The optical encoder of our servo motor needs one rigid base that ties its light source and circuit board to the rear bearing, in line with the disc, which turns on the shaft. We build 50,000 a year.

Datum: shaft axis and the bracket's rear face, heights rearwards.

- Bracket: a nose 30.96 mm across and 4.5 mm high to centre on, two M2.5 threads at radius 21, 130° and 310°. A rim with a 50.4 mm bore surrounds the foot.
- Circuit board: underside at 18.5 mm, three M2 screws at radius 21, 150°, 260° and 340°.
- Dust cup: 36 mm across, seated at 10.5 mm, with a 30.75 mm spigot going 1.5 mm down. Its lug at 210° is 6.3 mm wide and reaches radius 17.2. A flexible strip, 5 mm wide, leaves there at 6.6 mm.
- Keep clear: a power plug beyond radius 18.8 round 40°, and an earth screw with a 5.7 mm tag at radius 21.7, 78°.

The board must not shift as the motor heats to about 100 °C.

A ring, a foot and three tall posts in one piece suit die casting, and A380 keeps its shape at 100 °C, where a plastic base could creep under its screws.

The ring fits the bracket's nose with a 31 mm bore, so the play is 0.04 mm. It is 36.6 mm across at the foot and 10.5 mm high, and its top seats the dust cup. A slot at 210°, from 5.5 mm up, keys the cup's lug and lets the strip out.

The foot is 2.5 mm thick and 48 mm across, but is cut away from -5° to 116° for plug and earth screw; only the ring itself remains there.

The posts are 18.5 mm high and milled to height together, as they set the board's distance from the disc. With 1.5° of draft they taper from 5.8 to 4.8 mm, which leaves 1.4 mm round an M2 thread. Short ribs tie them to the ring. They clear the dust cup by 0.37 mm at its seat. Posts 6.4 mm across at the foot would clear it by less than 0.08 mm, which is less than a cast post and a moulded cup may stray, so some cups could jam.

The part in FreeCAD (millimetres):

```python
"""Encoder base."""

import math

import FreeCAD as App
import Part
from FreeCAD import Vector

SQUARE = 60
LEAD_IN = 0.3
PITCH = {2: 0.4, 2.5: 0.45, 3: 0.5, 5: 0.8}
SCREW_R = 21  # circle of the base and board screws
NOSE_D = 31
BASE_ANGLES = (130, 310)
BASE_D, BASE_FOOT, BASE_RING_D, BASE_RING_H, BASE_DRAFT = 48, 2.5, 36.6, 10.5, 1.5
BASE_GAP = (-5, 116)  # the foot is cut away here for the power plug and the earth screw
BASE_HOLE = 3.1  # cored
POST_ANGLES, POST_D, POST_H, POST_TAP = (150, 260, 340), 5.8, 18.5, 5.2  # across at the foot: the dust cup fits between the posts
LED_ANGLE = 210
LED_SLOT_W = 6.4
LED_SLOT_FROM = 5.5
Z_AXIS = Vector(0, 0, 1)


def polar(r, angle, z=0):
    return Vector(r * math.cos(math.radians(angle)), r * math.sin(math.radians(angle)), z)


def on_circle(angles, z=0):
    return [polar(SCREW_R, a, z) for a in angles]


def lean(depth, angle):
    return depth * math.tan(math.radians(angle))


def tap_drill(d):
    return round(d - PITCH[d], 2)


def drilled_depth(d, depth):
    """A blind tapped hole is drilled three pitches deeper than its thread."""
    return depth + 3 * PITCH[d]


def drill_point(d):
    return lean(d / 2, 31)


def polygon_face(points):
    return Part.Face(Part.makePolygon(points + points[:1]))


def drafted_cylinder(d, height):
    return Part.makeCone(d / 2, d / 2 - lean(height, BASE_DRAFT), height)


def drafted_block(length, width, height):
    """A block centred on the z axis that narrows toward its top."""
    x, y, inset = length / 2, width / 2, lean(height, BASE_DRAFT)
    block = Part.makeWedge(-x, 0, -y, inset - y, inset - x, x, height, y, y - inset, x - inset)
    return block.rotated(Vector(0, 0, 0), Vector(1, 0, 0), 90)


def tapped_hole(d, depth):
    """A blind tapped hole that runs from z = 0 toward +z."""
    core, deep = tap_drill(d), drilled_depth(d, depth)
    thread = Part.makeCylinder(d / 2, depth)
    drill = Part.makeCylinder(core / 2, deep)
    point = Part.makeCone(core / 2, 0, drill_point(core), Vector(0, 0, deep))
    return thread.multiFuse([drill, point]).removeSplitter()


def base_body():
    """Foot, ring and three posts as the die forms them, without the bore."""
    # the drafted sides of the gap move apart toward the top of the foot
    half_gap = (BASE_GAP[1] - BASE_GAP[0]) / 2
    shift = lean(BASE_FOOT, BASE_DRAFT) / math.sin(math.radians(half_gap))
    gap = polygon_face([Vector(0, 0, 0), polar(SQUARE, BASE_GAP[0]), polar(SQUARE, BASE_GAP[1])])
    gap = gap.extrude(polar(-shift, BASE_GAP[0] + half_gap, BASE_FOOT))
    foot = drafted_cylinder(BASE_D, BASE_FOOT).cut(gap)

    parts = [drafted_cylinder(BASE_RING_D, BASE_RING_H)]
    for a in POST_ANGLES:
        rib = drafted_block(POST_D - 1, POST_D - 0.6, BASE_RING_H - 0.3)  # ribs tie the posts to the ring
        rib.translate(Vector(BASE_RING_D / 2, 0, 0))
        parts.append(rib.rotated(Vector(0, 0, 0), Z_AXIS, a))
    for p in on_circle(POST_ANGLES):
        parts.append(drafted_cylinder(POST_D, POST_H).translated(p))
    body = foot.multiFuse(parts).removeSplitter()

    # way out for the LED's flexible circuit
    low = LED_SLOT_W / 2
    high = low + lean(BASE_RING_H - LED_SLOT_FROM, BASE_DRAFT)
    slot = polygon_face([
        Vector(0, -low, LED_SLOT_FROM),
        Vector(0, low, LED_SLOT_FROM),
        Vector(0, high, BASE_RING_H),
        Vector(0, -high, BASE_RING_H),
    ]).extrude(Vector(BASE_D / 2, 0, 0))
    return body.cut(slot.rotated(Vector(0, 0, 0), Z_AXIS, LED_ANGLE))


base = base_body()
base = base.cut(Part.makeCylinder(NOSE_D / 2, BASE_RING_H))
base = base.cut(Part.makeCone(NOSE_D / 2 + LEAD_IN, NOSE_D / 2, LEAD_IN))
for p in on_circle(BASE_ANGLES):
    base = base.cut(Part.makeCylinder(BASE_HOLE / 2, BASE_FOOT, p))
for p in on_circle(POST_ANGLES, POST_H):
    hole = tapped_hole(2, POST_TAP)
    hole.Placement = App.Placement(p, App.Rotation(Vector(1, 0, 0), 180))
    base = base.cut(hole)

result = base.removeSplitter()
Part.show(result)
```
